At each top corner of a robot's mast, the end of a cross beam rests on an upright, and this part holds the two together from outside. Both are 30 mm wide and flush on that side. Measured from the joint line, each has a hole pattern centred 15 mm away: an 8 mm hole ringed by eight M3 holes on a 16 mm circle, with threads for four screws on the diagonals. In the beam's end the topmost of the eight is missing. When the lift jams on its way down it pushes the beam up with 55 N, shared by two such joints. The part must stay within the 30 mm width, leave the 8 mm holes open for add-on parts, and stand frequent rebuilding; 200 are needed a year.

Both faces are flush, so a flat plate does the job with no bend. It is laser-cut from 2 mm 5052-H32, tumbled and anodised.

The outline is a slot shape: two ends of 13 mm radius, 30 mm apart, which gives 56 x 26 mm. That leaves 3.3 mm of metal outside the holes all round, and 2 mm to each edge of the upright. The round ends leave no corner to catch a sleeve.

Strength doesn't set the thickness. Across the middle of a pattern, 26 - 8 - 2 x 3.4 = 11.2 mm of width remains, so 28 N makes 28/(11.2 x 2) = 1.3 MPa.

All eight holes are cut at each end, though four screws are used. The extra ones cost seconds on the laser and keep the pattern complete for add-on parts. The topmost has no hole behind it in the beam, but with it the plate is the same either way up and either side out.

The model, in build123d:

```python
"""Link plate."""

from build123d import *

TUBE = 30
ROSE_BORE = 8
ROSE_R = 8
CLEAR = 3.4  # clearance hole for M3
HALF = TUBE / 2
SHEET = 2
LINK_W = 26


def rosette(points, hole=CLEAR, turn=0):
    """An 8 mm bore ringed by eight screw holes, at each point."""
    with BuildSketch() as sketch:
        with Locations(*points):
            Circle(ROSE_BORE / 2)
            with PolarLocations(ROSE_R, 8, turn):
                Circle(hole / 2)
    return sketch.sketch


with BuildPart() as plate:
    with BuildSketch():
        SlotCenterToCenter(TUBE, LINK_W)
        add(rosette([(-HALF, 0), (HALF, 0)]), mode=Mode.SUBTRACT)
    extrude(amount=SHEET)

result = plate.part
```
